At the end of a clamp cylinder's rod, this part takes hold of the clamp arm's tongue, which needs a 19.5 mm gap and is rounded to 15 mm radius about a 12 mm pin. Measured from the rod's shoulder, the pin's axis lies 42 mm ahead, the rod's M16 × 1.5 end reaches 24 mm ahead, and a 3 mm spring pin, 40 mm long and parallel to the arm's pin, locks the thread 17.5 mm ahead; the arm's pin has its split-pin holes 50.5 mm apart and takes a 1 mm washer at each end. Expect 3,117 N of push, 2,803 N of pull and up to 1,261 N across both rod and pin, amid weld spatter, in 3,000 pieces a year.

Two arms, a hub and a slot between them would waste much of a solid block. I cast it in ductile iron, which is tough and machines well, in sand with a cored slot; the mould parts between the arms, whose outsides have 2 degrees of draft.

The slot is milled to 19.5 mm and 32 mm deep from the tip. The tongue reaches 30 mm, so 2 mm stays free, and the rod's end stops 1 mm short of the slot. The eyes have 15 mm radius round the 12 mm bore, leaving 9 mm of iron. Under full pull the two arms carry about 9 MPa beside the bore, so stiffness and casting thickness set their size, not strength.

Over the eyes the width is 40 mm, well inside the washers. Side pads reach the same width, so the spring pin is held over its full 40 mm. Its hole later guides the drill through the rod. The hub is 29 mm across, 6.5 mm of wall round the thread. Black paint protects the outside.

The part in build123d (millimetres):

```python
"""Fork. x runs back from its tip along the rod's axis, so the rod's shoulder is at x = 57; the arm's pin lies along y."""

import functools
from math import radians, tan
from build123d import *

PIN_D, GAP = 12, 19.5  # clamp cylinder standard: 12 H8 pin bores, 19.5 mm clevis
EDGE = 0.5
FORK_L = 57
ROD_END_D = 16
ROD_END_PITCH = 1.5
EYE_R, FORK_W, ARM_W, SLOT_END, FORK_BODY_END = 15, 40, 37, 32, 51
HUB_D, PAD_X, PAD_W, PAD_L, PAD_Z = 29, 41, 13, 30, 19
SPRING_PIN_X, SPRING_PIN_D, FORK_DRAFT, PAD_BLEND = 39.5, 3, 2, 1.5
X, Y, Z = Vector(1, 0, 0), Vector(0, 1, 0), Vector(0, 0, 1)
LOW = (Align.CENTER, Align.CENTER, Align.MIN)


def outline(points, plane=Plane.XY, rounds=None):
    """A closed polygon; rounds gives corner radii by the corner's index."""
    with BuildSketch() as sketch:
        with BuildLine():
            Polyline(*points, close=True)
        make_face()
        for index, radius in (rounds or {}).items():
            fillet(sketch.vertices().sort_by_distance((*points[index], 0))[0], radius)
    return plane * sketch.sketch


def section(points, axis=Axis.X, rounds=None):
    """The half section of a round piece, from points (along the axis, diameter)."""
    if axis == Axis.X:
        return outline([(a, d / 2) for a, d in points], rounds=rounds)
    return outline([(d / 2, a) for a, d in points], Plane.XZ, rounds)


def mirrored(points):
    """Half an outline, closed by its image across the first axis."""
    return points + [(a, -b) for a, b in reversed(points) if b]


def hole(at, along, d, depth, **more):
    """A drilled hole; more: tap, tap_depth, pitch, countersink, ream, and angle 180 for a flat floor."""
    return dict(at=tuple(Vector(at)), along=tuple(Vector(along)), d=d, depth=depth, **more)


def hole_section(h):
    r, depth = h.get("ream", h["d"]) / 2, h["depth"]
    point = h["d"] / 2 / tan(radians(h.get("angle", 118) / 2))
    wall = [(h["tap"] / 2, 0), (h["tap"] / 2, h["tap_depth"]), (r, h["tap_depth"])] if "tap" in h else [(r, 0)]
    if "countersink" in h:
        wall[:1] = [(h["countersink"] / 2, 0), (wall[0][0], h["countersink"] / 2 - wall[0][0])]
    end = [] if h.get("tap_depth") == depth else [(r, depth)]
    return outline([(0, 0), *wall, *end, (0, depth + point)], Plane(Plane(h["at"], z_dir=h["along"]).location * Plane.XZ.location))


def drill(holes):
    for h in holes:
        revolve(hole_section(h), Axis(h["at"], h["along"]), mode=Mode.SUBTRACT)


FORK_HOLES = [
    hole((EYE_R, -FORK_W / 2, 0), Y, PIN_D - 0.3, FORK_W + 2, ream=PIN_D, countersink=PIN_D + 2 * EDGE),
    hole((FORK_L, 0, 0), -X, ROD_END_D - ROD_END_PITCH, FORK_L - SLOT_END + 9, tap=ROD_END_D, pitch=ROD_END_PITCH, tap_depth=FORK_L - SLOT_END + 6, countersink=ROD_END_D + 1),
    hole((SPRING_PIN_X, -FORK_W / 2, 0), Y, SPRING_PIN_D, FORK_W + 0.5),
    hole((EYE_R, FORK_W / 2, 0), -Y, PIN_D, 1, countersink=PIN_D + 2 * EDGE),
]


@functools.cache
def fork_body():
    """The casting, parted between the arms."""
    rise = EYE_R + GAP / 2 * tan(radians(FORK_DRAFT))
    with BuildPart() as body:
        with BuildSketch(Plane.XZ):
            with Locations((EYE_R, 0)):
                Circle(rise)
                Rectangle(FORK_BODY_END - EYE_R, 2 * rise, align=(Align.MIN, Align.CENTER))
            fillet(vertices().group_by(Axis.X)[-1], 7)
        extrude(amount=ARM_W / 2, taper=FORK_DRAFT)
        fillet(body.faces().sort_by(Axis.Y)[0].edges(), 1.5)
        with Locations(Plane.XZ.offset(ARM_W / 2 - 2)), Locations((EYE_R, 0)):
            Cone(EYE_R - 0.5, EYE_R - 1.5, (FORK_W - ARM_W) / 2 + 2, align=LOW)
        with BuildSketch(Plane.XZ.offset(ARM_W / 2 - 2)):
            with Locations((PAD_X, 0)):
                RectangleRounded(PAD_W + 1, PAD_L - 1.2, 6)
        extrude(amount=(FORK_W - ARM_W) / 2 + 2, taper=12)
        mirror(about=Plane.XZ)
        pad = mirrored([(PAD_X - PAD_W / 2, 0), (PAD_X - PAD_W / 2 + 0.4, PAD_L / 2), (PAD_X + PAD_W / 2 - 0.4, PAD_L / 2), (PAD_X + PAD_W / 2, 0)])
        extrude(outline(pad, rounds={k: 5.5 for k in (1, 2, 4, 5)}), PAD_Z, dir=Z)
        fillet(body.edges(Select.NEW), PAD_BLEND)
        revolve(section([(PAD_X, 0), (PAD_X, HUB_D), (FORK_L - 1, HUB_D), (FORK_L, HUB_D - 2), (FORK_L, 0)]), Axis.X)
    return body.part


with BuildPart() as fork:
    add(fork_body())
    Box(2 * SLOT_END, GAP, 2 * PAD_Z, mode=Mode.SUBTRACT)
    drill(FORK_HOLES)

result = fork.part
```
